This shell encloses the electronics behind a 57.15 mm square servo motor and carries two upward-facing cable receptacles. Datum: rear plate's face on the motor axis; u across, v up, z rearward.

The plate offers M3 threads at (24, −15.8) and (−24, 15.8), 2 mm pins 3 mm proud at (25.5, −20) and (−25.5, 20), and M3 threads at (±24.9, ±24.9) for the lid's long screws. The board is a 48.6 mm disc on the axis, cut to v ±14.2 and ending at u 17; with plugs it reaches z 19.1.

Receptacles sit at u ±14.75: flange 28.55 mm square, M2.5 screws on a 23 mm square, rear shell 20.9 mm across and 8 mm deep, solder cups to 11 mm. Provide footings for a bracket (M2.5 at u 21, v ±3, z 14) and an earth lug (M3 at u 0, v 21, z 24). Lid and receptacles have gaskets clamped to 0.4 mm and must touch bare metal. Stay within z 35 and v 40. Yearly need: 1,200.

The hollow, screw bosses and ribs all run along z, so one 6063-T6 extrusion gives them, and milling does the rest. The walls are 3.1 mm; the 51 mm hollow clears the board.

The roof is 9.9 mm thick, enough for two 21.4 mm wells, 8 mm deep, and the flange screws' threads. A length of 30.3 mm leaves 0.9 mm beyond the flanges at each end.

Below each well a wire way opens into the hollow. Its outer side is flat, 7.6 mm from the well's centre, to miss the lid screw. About 0.8 mm of metal remains between that screw's hole and the well.

The two ribs are milled down to z 14 and z 24 and tapped. Lands 0.4 mm high, round each well and lid screw, touch metal to metal and set how far the gaskets are squeezed.

CAD program (build123d, mm):

```python
"""Encoder housing."""

from build123d import *

FRAME = 57.15
CORNER_R = 3
EDGE = 0.3
HALF = FRAME / 2
BOX_L = 30.3
BOX_H = 64
COVER_PITCH = 49.8
GASKET_SET = 0.4
COVER_LAND_D = 5  # the cover seats and is earthed on four bare lands in its gasket
M3 = 3
M3_CORE = 2.5
M3_CLEAR = 3.4
M25 = 2.5
M25_CORE = 2.05
TIE_U = 15.8
TIE_V = 24
TIE_SINK_D = 6
TIE_TAP = 8
TIE_DRILL = 9.5
DOWEL_SLIP_D = 2.2
DOWEL_ROOM = 4
ROOT_R = 0.4
CAVITY, CAVITY_R = 51, 15
BOX_BOSS_D = 5.4
BOX_GRIP = 24.5
BELL_TAP = 5.6
BELL_DRILL = 6.6
PHASE_U = 16
PAD_W, PAD_H, PAD_TOP = 14, 7.5, 14  # the rib that carries the bracket
PANEL_W = 18
FOOT_W = 8
FOOT_PITCH = 6
EARTH_AT, EARTH_RIB_W, EARTH_TOP = (0, 21), 6.5, 24
PLATE_PITCH = 23
PLATE_U = 14.75  # two plugs with coupling rings of 29.4 mate side by side
WELL_D, WELL_DEPTH, WAY_FLAT, WAY_R, WAY_DEPTH = 21.4, 8, 7.6, 5, 16.5  # the way is as wide as the well, but for a flat at the cover screw
LAND_D, TOP_STOCK = 23, 0.8  # each receptacle seats and is earthed on a bare land inside its gasket
PLATE_TAP = 6.8
PLATE_DRILL = 7.6
BOX_TOP = BOX_H - HALF
FOOT_U = PHASE_U + (PANEL_W - FOOT_W) / 2


def corners(u, v):
    return [(u, v), (-u, v), (-u, -v), (u, -v)]


COVER_HOLES = corners(COVER_PITCH / 2, COVER_PITCH / 2)
PLATE_HOLES = corners(PLATE_PITCH / 2, PLATE_PITCH / 2)
BOX_HOLES = [(TIE_V, -TIE_U), (-TIE_V, TIE_U)]  # for the screws into the rear plate
FOOT_HOLES = [(FOOT_U, side * FOOT_PITCH / 2) for side in (1, -1)]
BOX_DOWELS = [(25.5, -20), (-25.5, 20)]


def box_cavity():
    """The hollow of the encoder housing, with its screw bosses and the ribs for the earth screw and the bracket."""
    with BuildSketch() as cavity:
        RectangleRounded(CAVITY, CAVITY, CAVITY_R)
        wall, smooth = cavity.wire(), [corner.center() for corner in cavity.vertices()]
        with Locations(BOX_HOLES):
            Circle(BOX_BOSS_D / 2, mode=Mode.SUBTRACT)
        with Locations((CAVITY / 2, 0)):
            RectangleRounded(2 * PAD_H, PAD_W, 2 * ROOT_R, mode=Mode.SUBTRACT)
        SlotCenterPoint((EARTH_AT[0], CAVITY / 2), EARTH_AT, EARTH_RIB_W, mode=Mode.SUBTRACT)
        fillet([corner for corner in cavity.vertices() if wall.distance_to(corner) < 0.001 and corner.center() not in smooth], ROOT_R)
    return cavity.sketch


def box_profile():
    """The hollow extrusion of the encoder housing, with stock on its top."""
    with BuildSketch() as profile:
        with Locations((0, -HALF)):
            Rectangle(FRAME, BOX_H + TOP_STOCK, align=(Align.CENTER, Align.MIN))
        fillet(profile.vertices().group_by(Axis.Y)[0], CORNER_R)
        fillet(profile.vertices().group_by(Axis.Y)[-1], ROOT_R)
        add(box_cavity(), mode=Mode.SUBTRACT)
    return profile.sketch


UP = (Align.CENTER, Align.CENTER, Align.MIN)

top = Plane((0, BOX_TOP, BOX_L / 2), x_dir=(1, 0, 0), z_dir=(0, 1, 0))
seats = [Plane((side * PLATE_U, BOX_TOP, BOX_L / 2), x_dir=(side, 0, 0), z_dir=(0, 1, 0)) for side in (-1, 1)]
with BuildPart() as box:
    extrude(box_profile(), BOX_L)
    split(bisect_by=top, keep=Keep.BOTTOM)
    chamfer(box.edges().group_by(Axis.Y)[-1], EDGE)
    with Locations((0, 0, BOX_L)), Locations(COVER_HOLES):
        Cylinder(COVER_LAND_D / 2, GASKET_SET, align=UP)
        Hole(M3_CLEAR / 2)
    # dowels and screws to the rear plate
    with Locations([Location(spot, (180, 0, 0)) for spot in BOX_DOWELS]):
        CounterSinkHole(DOWEL_SLIP_D / 2, DOWEL_SLIP_D / 2 + EDGE, DOWEL_ROOM, 90)
    with Locations((0, 0, BOX_L)), Locations(BOX_HOLES):
        CounterBoreHole(M3_CLEAR / 2, TIE_SINK_D / 2, BOX_L - BOX_GRIP)
    # the two ribs are milled down and tapped
    with Locations((0, CAVITY / 4, EARTH_TOP)):
        Box(CAVITY - 2 * CAVITY_R, CAVITY / 2, BOX_L, align=UP, mode=Mode.SUBTRACT)
    with Locations((*EARTH_AT, EARTH_TOP)):
        Hole(M3 / 2, TIE_TAP)
        Hole(M3_CORE / 2, TIE_DRILL)
    with Locations((CAVITY / 4, 0, PAD_TOP)):
        Box(CAVITY / 2, CAVITY - 2 * CAVITY_R, BOX_L, align=UP, mode=Mode.SUBTRACT)
    with Locations((0, 0, PAD_TOP)), Locations(FOOT_HOLES):
        Hole(M25 / 2, BELL_TAP)
        Hole(M25_CORE / 2, BELL_DRILL)
    # a land, a well, a wire way and four tapped holes under each receptacle
    with Locations(seats):
        Cylinder(LAND_D / 2, GASKET_SET, align=UP)
        with Locations((0, 0, GASKET_SET)):
            CounterSinkHole(WELL_D / 2, WELL_D / 2 + EDGE, WELL_DEPTH + GASKET_SET, 90)
        with Locations(PLATE_HOLES):
            Hole(M25 / 2, PLATE_TAP)
            Hole(M25_CORE / 2, PLATE_DRILL)
    with BuildSketch(*seats) as way:
        Circle(WELL_D / 2)
        split(bisect_by=Plane.YZ.offset(WAY_FLAT), keep=Keep.BOTTOM)
        fillet(way.vertices().group_by(Axis.X)[-1], WAY_R)
    extrude(amount=-WAY_DEPTH, mode=Mode.SUBTRACT)

result = box.part
```
